Please design the body that carries a robot's tool drive and pitches ±120° in the forearm's fork. Datum: where pitch axis x and tool axis y cross; x right, y toward the tool.

The fork is 79 wide; its floor lies 80 behind the datum. On the right, the reducer's output face is at x 31: pilot 44, body 63, six M4 on 27 from 0°, and two 5 mm dowels standing 4.5 out on a 28 circle at 30° and 210°. Its screws are driven from the left. There a hollow trunnion seats at x −33.5: pilot 50, bore 36, four M3 on 42 from 45°. Leads leave through it.

The tool drive bolts on at y 36: pilot 56, 3 deep, six M3 on 65 from 30°. Its 40 mm square motor reaches back to y −59, with a lead exit 6 proud on the left. A 3 mm gauge pin enters on top at x 33.

Peak torque 44 Nm; water jets; 1,000 a year.

The motor has to sit inside and both sides need accurate bores, so I choose a cored A356 sand casting, milled from three sides and drilled in a jig.

The main shape is a barrel 96 across and 76 wide, which leaves 1.5 to each side of the fork. A rounded tail closes over the motor. It ends at y −70, and its corners sweep a radius of about 73, some 7 short of the fork's floor. The cavity ends at y −62, 3 behind the motor, and is wider on the left for the lead exit.

The reducer bolts to a 5 mm web between x 26 and 31. One dowel has a reamed hole and the other a radial slot, 5 × 5.6, so scatter in their spacing doesn't jam them. The left bore is 36: it passes the leads, and the M4 heads on their 27 circle (27 + 7 = 34) can be reached through it.

The model, in build123d:

```python
"""Wrist body."""

import math
from bisect import bisect
from collections import namedtuple
from functools import cache
from itertools import accumulate
from build123d import *

def ring(pcd, count, first=0.0, about=(0, 0)):
    """A bolt circle: count holes from the angle first, or holes at the angles listed."""
    angles = [first + 360 * k / count for k in range(count)] if isinstance(count, int) else count
    return [(about[0] + pcd / 2 * math.cos(math.radians(a)), about[1] + pcd / 2 * math.sin(math.radians(a))) for a in angles]


AXIS = (0, 0)
STOCK = 2
LEAD_IN = 0.5
LIMITER_LENGTH = 4
PITCH = {2.5: 0.45, 3: 0.5, 4: 0.7, 5: 0.8, 6: 1.0, 10: 1.0, 16: 1.5}  # M10 and M16 are fine threads
CLEAR = {2.5: 2.9, 3: 3.4, 4: 4.5, 5: 5.5, 6: 6.6, 10: 11}
Cup = namedtuple("Cup", "d case_pcd case_m case_n out_d out_pcd out_m out_n body_d body flange wave shaft o_ring")
CUP25 = Cup(107, 96, 4, 10, 64, 40, 6, 8, 86, 34, 8, 61, 14, 54)
CUP17 = Cup(79, 71, 3, 8, 44, 27, 4, 6, 63, 20, 17, 42, 8, 36)
CUP14 = Cup(73, 65, 3, 6, 54, 47, 3, 6, 56, 26, 8, 35, 8, 20)
DOWELS = {CUP25: (5, 16, 8, 46), CUP17: (5, 10, 5.5, 28)}
DOWEL_SLOT = 5.6  # in the link, one dowel has a reamed hole and the other a radial slot of this length, which takes up the scatter of their distance
Bearing = namedtuple("Bearing", "bore d width")
B6810 = Bearing(50, 65, 7)
GAUGE_D, GAUGE_DEPTH = 3, 3  # a pair of holes across each of J2 to J6 takes the pins of a mastering gauge when the axis is at zero
FOREARM_ROWS = ((-262, -53, 53, -53, 0, 53, 2, 2, 2, 0), (-235, -55, 55, -53, 0, 53, 2.3, 2.3, 2.2, 0), (-200, -64, 66, -52, 0, 52, 3.2, 3.2, 2.6, 0), (-150, -74, 81, -51, 0, 51, 5, 5, 2.8, 0),
                (-100, -77, 86, -51, 0, 51, 6, 6, 2.6, 0), (0, -79, 88, -51, 0, 51, 8, 8, 2, 0))
TAIL_ROWS = ((-70, -22, 20, -20, 0, 20, 3, 3, 2.3, 0), (-68, -28, 26, -27, 0, 27, 4, 4, 2.3, 0), (-61, -33, 32, -32, 0, 32, 4.5, 4.5, 2.3, 0), (-40, -35, 33, -35, 0, 35, 4.5, 4.5, 2.3, 0), (-15, -36, 35, -39, 0, 39, 4.5, 4.5, 2.3, 0))
Skin = namedtuple("Skin", "rows along barrel taper", defaults=(False, 0))
FOREARM = Skin(FOREARM_ROWS, "Y", True)
TAIL = Skin(TAIL_ROWS, "Y")
Cover = namedtuple("Cover", "skin side seam span m screws boss", defaults=(12,))  # boss: the width of the casting's boss under each screw
FAR = 600
FOREARM_SCREWS = ((-35, 43.5, 90), (-100, 43.5, 90), (-165, 36, 90))  # and a front pair, which on the right stands clear of the reducer
LEFT_FOREARM, RIGHT_FOREARM = (Cover(FOREARM, side, seam, (-185, FAR), 3, tuple(((y, way * z), abs(seam) + LIMITER_LENGTH, way * angle) for y, z, angle in ((front, front, 45), *FOREARM_SCREWS) for way in (-1, 1)), 10)
                               for side, seam, front in (("-X", -53, 31), ("+X", 51, 32.5)))
Trunnion = namedtuple("Trunnion", "bearing seal bore seat inner lip pcd m angles bracket drum", defaults=(None, 0))
J5_TRUNNION = Trunnion(B6810, (58, 4), 36, -33.5, -46, 2, 42, 3, (45, 135, 225, 315), drum=19.5)
J5_FACE = RIGHT_FOREARM.seam - CUP17.body
WRIST_R, WRIST_END, WRIST_NOSE_D, WRIST_NOSE, WRIST_BORE, WRIST_WEB = 48, 38, 74, 36, 56, 26
Seat = namedtuple("Seat", "name side at d floor top lead", defaults=(None,))  # a bore or round face; lead: the level of its chamfered mouth
Sunk = namedtuple("Sunk", "name side at d floor top through end")  # a bore deep in a fork, with a lead-in, and a smaller one through its floor as far as end
Groove = namedtuple("Groove", "name side at inner outer floor top")  # a ring groove in a face
Flat = namedtuple("Flat", "name side box floor top r")
Ends = namedtuple("Ends", "name side box floor top r")  # the two ends of a bar, milled to that box with round corners
Slot = namedtuple("Slot", "name side at d length angle floor top")  # a short slot for a dowel of that diameter
Holes = namedtuple("Holes", "name side points d top depth kind", defaults=("tap",))
Slant = namedtuple("Slant", "angle seat")  # a seat that is turned about x
Jig = namedtuple("Jig", "place d depth kind")  # a hole drilled in a jig, down the z of its place
WAY = {"+X": Vector(1, 0, 0), "-X": Vector(-1, 0, 0), "+Y": Vector(0, 1, 0), "-Y": Vector(0, -1, 0), "+Z": Vector(0, 0, 1), "-Z": Vector(0, 0, -1)}


def sign(side):
    return 1 if side[0] == "+" else -1


def spot(side, place, level):
    k = "XYZ".index(side[-1])
    return Vector(*place[:k], level, *place[k:])


def on(side, place, level, angle=0):
    """A location whose z looks to that side, and whose x lies at that angle among the two other coordinates."""
    return Plane(spot(side, place, level), spot(side, ring(2, 1, angle)[0], 0), WAY[side]).location


def rod(axis, place, d, a, b):
    return Solid.make_cylinder(d / 2, abs(b - a), Plane(on("+" + axis[-1], place, min(a, b), 50)))


def cone(side, place, d, level, length, angle):
    """From d at that level toward the side, widening by the angle."""
    return Solid.make_cone(d / 2, d / 2 + length * math.tan(math.radians(angle)), length, Plane(on(side, place, level, 50)))


def outline(axis, box, level, r=0):
    u0, v0, u1, v1 = box
    face = Face(Wire.make_polygon([spot(axis, p, level) for p in ((u0, v0), (u1, v0), (u1, v1), (u0, v1))]))
    return face.fillet_2d(r, face.vertices()) if r else face


def block(axis, box, a, b, r=0):
    return Solid.extrude(outline(axis, box, a, r), spot(axis, AXIS, b - a))


def around(place, size):
    return (place[0] - size[0] / 2, place[1] - size[1] / 2, place[0] + size[0] / 2, place[1] + size[1] / 2)


def half_section(profile):
    """The sketch of a turned piece, from (radius, z) corners."""
    return Face(Wire.make_polygon([(r, 0, z) for r, z in profile]))


def hole(d, depth, kind, above=0.5):
    """A drilled, tapped or reamed hole down from the origin, with the drill's point."""
    steps = [(d / 2, above), (d / 2, -depth)]
    if kind == "tap":
        core = (d - PITCH[d]) / 2
        steps += [(core, -depth), (core, -depth - 2 * PITCH[d])]
    elif kind == "ream":
        steps += [(d / 2 - 0.1, -depth), (d / 2 - 0.1, -depth - 1)]
    return Solid.revolve(half_section([(0, above), *steps, (0, steps[-1][1] - 0.6 * steps[-1][0])]), 360, Axis.Z)


def lead_in(bore, mouth):
    return cone(bore.side, bore.at, bore.d - 2 * LEAD_IN, mouth - 2 * sign(bore.side) * LEAD_IN, 2 * LEAD_IN + 0.1, 45)


def machine(features):
    """Takes the features off the part that is being built: faces and bores one by one, then all holes."""
    holes = []
    for f in features:
        if isinstance(f, Jig):
            holes.append(f.place * hole(f.d, f.depth, f.kind, 1.5))
        elif isinstance(f, Holes):
            holes += [on(f.side, p, f.top) * hole(f.d, f.depth, f.kind) for p in f.points]
        elif isinstance(f, Flat):
            add(block(f.side, f.box, f.floor, f.top, f.r), mode=Mode.SUBTRACT)
        elif isinstance(f, Slot):
            with BuildSketch(on(f.side, f.at, f.floor, f.angle)) as plan:
                SlotOverall(f.length, f.d)
            extrude(plan.sketch, abs(f.top - f.floor), mode=Mode.SUBTRACT)
        elif isinstance(f, Slant):
            add(Rot(f.angle, 0, 0) * rod(f.seat.side, f.seat.at, f.seat.d, f.seat.floor, f.seat.top), mode=Mode.SUBTRACT)
        elif isinstance(f, Groove):
            add(rod(f.side, f.at, f.outer, f.floor, f.top) - rod(f.side, f.at, f.inner, f.floor, f.top), mode=Mode.SUBTRACT)
        elif isinstance(f, Ends):
            add(block(f.side, around(AXIS, (FAR, FAR)), f.floor, f.top) - block(f.side, f.box, f.floor, f.top, f.r), mode=Mode.SUBTRACT)
        else:
            add(rod(f.side, f.at, f.d, f.floor, f.top), mode=Mode.SUBTRACT)
            if isinstance(f, Sunk):
                add([rod(f.side, f.at, f.through, f.end, f.floor), lead_in(f, f.top)], mode=Mode.SUBTRACT)
            elif isinstance(f, Seat) and f.lead is not None:
                add(lead_in(f, f.lead), mode=Mode.SUBTRACT)
    if holes:
        add(holes, mode=Mode.SUBTRACT)


def quarter(p, q, count=9):
    """Points on u^p + v^q = 1 from (1, 0) to (0, 1), closer together where it turns."""
    rays = [(abs(math.cos(k * math.pi / 360)), math.sin(k * math.pi / 360)) for k in range(181)]
    fine = []
    for c, s in rays:
        r = 1 / max(c, s)
        for _ in range(8):
            r -= ((r * c) ** p + (r * s) ** q - 1) * r / (p * (r * c) ** p + q * (r * s) ** q)
        fine.append((r * c, r * s))
    turn = [math.atan2(q * v ** (q - 1), p * u ** (p - 1)) for u, v in fine]
    run = [0, *accumulate(math.dist(fine[k], fine[k + 1]) + 0.3 * abs(turn[k + 1] - turn[k]) for k in range(180))]
    points = []
    for k in range(1, count):
        i = bisect(run, s := run[-1] * k / count) - 1
        t = (s - run[i]) / (run[i + 1] - run[i])
        points.append(tuple(a + (b - a) * t for a, b in zip(fine[i], fine[i + 1])))
    return [(1, 0), *points, (0, 1)]


def section(row, along, lean=0.0, centre=None):
    """A row's closed outline. lean draws it in toward the ends of x, about the barrel's centre where there is one: draft for a pull along x."""
    s, x0, x1, low, mid, high, left, right, across, under = row
    points = []
    for x, p, v, back in ((x1, right, high, True), (x1, right, low, False), (x0, left, low, True), (x0, left, high, False)):
        arc = quarter(under, under) if under and v == low else quarter(p, across)
        for a, b in (arc[::-1] if back else arc)[:-1]:
            shrink = 1 - lean * abs(x * a)
            points.append(spot(along, (x * a, mid + (v - mid) * b * shrink), s if centre is None or s < centre else centre + (s - centre) * shrink))
    return Wire([Edge.make_spline(points, periodic=True, parameters=list(range(len(points) + 1)))])


def even(rows):
    """Rows at even steps, on curves that pass through the given ones without overshoot."""
    steps = [math.hypot(b[0] - a[0], max(abs(v - u) for u, v in zip(a[1:6], b[1:6]))) for a, b in zip(rows, rows[1:])]
    rates = [[(v - u) / h for u, v in zip(a, b)] for a, b, h in zip(rows, rows[1:], steps)]
    slopes = [rates[0], *([2 * p * q / (p + q) if p * q > 0 else 0 for p, q in zip(a, b)] for a, b in zip(rates, rates[1:])), rates[-1]]
    out, count = [], min(3 * len(rows), 36)
    for i in range(count):
        s, k = i * sum(steps) / (count - 1), 0
        while k < len(steps) - 1 and s > steps[k]:
            s, k = s - steps[k], k + 1
        t, h = s / steps[k], steps[k]
        out.append([(1 + 2 * t) * (1 - t) ** 2 * a + t * (1 - t) ** 2 * h * p + t * t * (3 - 2 * t) * b + t * t * (t - 1) * h * q for a, b, p, q in zip(rows[k], rows[k + 1], slopes[k], slopes[k + 1])])
    return out


def inset(rows, wall):
    """The rows of the room that lies a wall inside."""
    out = []
    for k, row in enumerate(rows):
        a, b = rows[max(k - 1, 0)], rows[min(k + 1, len(rows) - 1)]
        slope = {i: way * (b[i] - a[i]) / (b[0] - a[0]) for i, way in ((1, -1), (2, 1), (3, -1), (5, 1))}
        steep = max(slope.values(), key=abs)
        shift = wall * steep / math.hypot(1, steep) if abs(steep) > 0.5 else 0
        new = [row[0] + shift, *row[1:]]
        for i, way in ((1, -1), (2, 1), (3, -1), (5, 1)):
            new[i] -= way * (wall * math.hypot(1, slope[i]) - shift * slope[i])
        out.append(new)
    return out


@cache
def body(skin, wall=0.0):
    """A link's outer body or, with a wall, the room in it. A barrel end is round about x through the last row."""
    rows = inset(skin.rows, wall)
    s, x0, x1, low, mid, high, left, right, *rest = rows[-1]
    if skin.barrel:
        for angle in (15, 30, 42, 54, 64, 73, 80, 86):
            c, rise = math.cos(math.radians(angle)), math.sin(math.radians(angle))
            rows.append([s + (high - mid) * rise, x0 * c ** (2 / left), x1 * c ** (2 / right), mid + (low - mid) * c, mid, mid + (high - mid) * c, left, right, *rest])
    lean = math.tan(math.radians(skin.taper)) / (high - mid)
    *rows, last = even(rows)
    return Solid.make_loft([*(section(row, skin.along, lean, s if skin.barrel else None) for row in rows), section(last, skin.along, lean)])


def case_holes(unit, about=AXIS):
    return ring(unit.case_pcd, unit.case_n, 180 / unit.case_n, about)


def output_holes(unit, about=AXIS):
    return ring(unit.out_pcd, unit.out_n, 0, about)


def dowel_holes(unit):
    return ring(DOWELS[unit][3], 2, 180 / unit.out_n)


def dowel_seats(name, unit, face, web):
    """In the link's web, which lies between those two levels."""
    size, (first, second) = DOWELS[unit][0], dowel_holes(unit)
    return [Holes(name + " hole", "+X", [first], size, face, face - web + STOCK + 1, "ream"), Slot(name + " slot", "+X", second, size, DOWEL_SLOT, 180 / unit.out_n, web - 0.5, face)]


def trunnion_seat(t, face):
    return [Seat("trunnion pilot", "-X", AXIS, t.bearing.bore, t.seat, face, face), Holes("trunnion screws", "-X", ring(t.pcd, t.angles), t.m, t.seat, 10.5)]


def gauge_hole(place):
    return Jig(place, GAUGE_D, GAUGE_DEPTH, "drill")


@cache
def wrist_body():
    with BuildPart() as part:
        add(rod("X", AXIS, 2 * WRIST_R, -WRIST_END - STOCK, WRIST_END + STOCK))
        split(bisect_by=Plane.XZ.offset(-WRIST_NOSE - STOCK))
        add(rod("Y", AXIS, WRIST_NOSE_D, 0, WRIST_NOSE + STOCK))
        add(body(TAIL))
    return part.part


@cache
def wrist_room():
    with BuildPart() as part:
        add([block("Y", (-27, -23, 23, 23), -62, 0, 11), rod("Y", (-1, 0), 56, -60, -30)])
        add(rod("X", AXIS, 2 * WRIST_R - 12, -29, WRIST_WEB - STOCK) & block("Y", (-50, -50, 50, 50), -50, 23))
        add([rod("X", p, 9, -25, -31) for p in ring(J5_TRUNNION.pcd, J5_TRUNNION.angles)], mode=Mode.SUBTRACT)
        add([rod("Y", AXIS, WRIST_BORE - 2 * STOCK - 6, 10, 45), rod("X", AXIS, J5_TRUNNION.bore - 2 * STOCK, -20, -45)])
    return part.part


WRIST_CUTS = [
    Seat("barrel end", "+X", AXIS, 2 * WRIST_R + 4, WRIST_END, WRIST_END + 5),
    Seat("reducer room", "+X", AXIS, CUP17.body_d + 2, J5_FACE + 5, WRIST_END),
    Seat("J5 reducer pilot", "+X", AXIS, CUP17.out_d, J5_FACE, J5_FACE + 5, J5_FACE + 5),
    Holes("J5 reducer screws", "+X", output_holes(CUP17), CLEAR[4], J5_FACE, 8, "drill"),
    *dowel_seats("J5 dowel", CUP17, J5_FACE, WRIST_WEB),
    Seat("barrel end", "-X", AXIS, 2 * WRIST_R + 4, -WRIST_END, -WRIST_END - 5),
    *trunnion_seat(J5_TRUNNION, -WRIST_END),
    Seat("cable way and screw seat", "-X", AXIS, J5_TRUNNION.bore, WRIST_WEB, J5_TRUNNION.seat),
    Seat("nose", "+Y", AXIS, 108, WRIST_NOSE, WRIST_NOSE + 5),
    Seat("adapter pilot", "+Y", AXIS, WRIST_BORE, 22, WRIST_NOSE, WRIST_NOSE),
    Holes("J6 reducer screws", "+Y", case_holes(CUP14), 3, WRIST_NOSE, 8.5),
    gauge_hole(on("+Z", (33, 0), WRIST_R)),  # for J5 and J6
]
outside = wrist_body()
room = wrist_room()
cuts = WRIST_CUTS

with BuildPart() as part:
    add(outside)
    add(room, mode=Mode.SUBTRACT)
    machine(cuts)

result = part.part
```
